- Covers one quarter of a drone's tailplane. The same piece is wanted as the upper port and the lower starboard skin.
- Datum: centre line, elevator hinge axis and the tailplane's middle plane.
- The fixed centre piece ends 14 mm from the centre line, and the tip begins at 300.2 mm. Both are 16 mm deep.
- Leading edge: 140 mm ahead of the hinge at the centre piece, 80 mm ahead at the tip.
- Inside, it is bonded to a spar 13 to 15 mm ahead of the hinge and to a rib 150 mm out, to a ledge of the centre piece that reaches 20 mm from the centre line, and to a plug of the tip that starts at 291 mm.
- At the leading edge it is glued to the opposite skin, with a strip bonded behind the seam.
- The elevator's round nose, 8 mm in radius about the hinge, turns ±25° behind it.
- Load: about 20 N on the tailplane; sun, rain and salt.
- 300 a year.

A symmetrical section makes one shape serve twice: turned over, the upper port skin is the lower starboard one. That halves the tools.

The load is light and the spar carries it, so the skin is 1 mm ASA, which stands weather and takes paint. It is vacuum-formed and trimmed; round the nose, where the sheet stretches, the wall is drawn down to 0.87 mm. The nose curves over 32 mm to the full half depth of 8 mm, and the rest is flat. The curve starts upright at the middle plane, so the part leaves the tool freely. Its edge stops 0.09 mm short of that plane, for half of the glue line.

At the back the skin ends 5.5 mm ahead of the hinge. Its inner corner is then √(5.5² + 7²) = 8.9 mm from the axis, which leaves 0.9 mm to the elevator's nose at every angle. The flat reaches past the spar, so both skins bond to its full length.

The part in build123d (millimetres):

```python
"""Tail skin.

x runs to port from the centre line, y aft with the elevator's hinge axis at y = 1335, z up from the tailplane's middle plane.
"""

import functools
from build123d import *

SUB, KEEP = Mode.SUBTRACT, Mode.INTERSECT
SEAM = 0.2  # gap between skins that butt
RIM = 0.09  # half of the glue line between two half shells
SKIN = 1.0
HINGE_GAP = 5.5
TAIL_HALF = 8
TAIL_ROOT_X, TAIL_TIP_X, TAIL_SPAN = 14, 300, 372
TAIL_LE, TAIL_NOSE = [(TAIL_ROOT_X, 1195), (TAIL_TIP_X, 1255), (TAIL_SPAN, 1280)], 32
ELEVATOR_Y = 1335


def row_at(rows, place):
    """The row between the given ones, or beyond their ends, at that place."""
    a, b = next(((a, b) for a, b in zip(rows, rows[1:]) if place <= b[0]), rows[-2:])
    return tuple(u + (v - u) * (place - a[0]) / (b[0] - a[0]) for u, v in zip(a, b))


def block(x, y, z, mode=Mode.ADD):
    """A block between limits on each axis, in the part being built."""
    with Locations((sum(x) / 2, sum(y) / 2, sum(z) / 2)):
        Box(abs(x[1] - x[0]), abs(y[1] - y[0]), abs(z[1] - z[0]), mode=mode)


TAIL_SKIN_END = ELEVATOR_Y - HINGE_GAP
TAIL_PANEL = (TAIL_ROOT_X + SEAM, TAIL_TIP_X)


def tail_nose(x, face, inset, half=TAIL_HALF):
    lead, height = row_at(TAIL_LE, x)[1], face * (half - inset)
    return [(lead + inset, 0), (lead + inset, 0.62 * height), (lead + 0.4 * TAIL_NOSE, height), (lead + TAIL_NOSE, height)]


def half_tail(inset):
    with BuildPart() as body:
        for x in (TAIL_PANEL[0] - 3 - 3 * inset, TAIL_PANEL[1] + 3 + 3 * inset):
            lead, poles, end = row_at(TAIL_LE[:2], x)[1], tail_nose(TAIL_ROOT_X, 1, inset), TAIL_SKIN_END + 3 + 3 * inset
            poles = [(y + lead - TAIL_LE[0][1], z) for y, z in poles]
            with BuildSketch(Plane.YZ.offset(x)):
                with BuildLine():
                    Bezier(*poles)
                    Polyline(poles[-1], (end, poles[-1][1]), (end + 0.6, -3 - inset), (poles[0][0] - 0.2, -3 - inset), poles[0])
                make_face()
        loft(ruled=True)
    return body.part


@functools.cache
def make_tail_skin():
    """Upper port; turned over, it is the lower starboard skin."""
    with BuildPart() as skin:
        add(half_tail(0))
        add(half_tail(SKIN), mode=SUB)
        block(TAIL_PANEL, (0, TAIL_SKIN_END), (RIM, 50), KEEP)
    return skin.part


result = make_tail_skin()
```
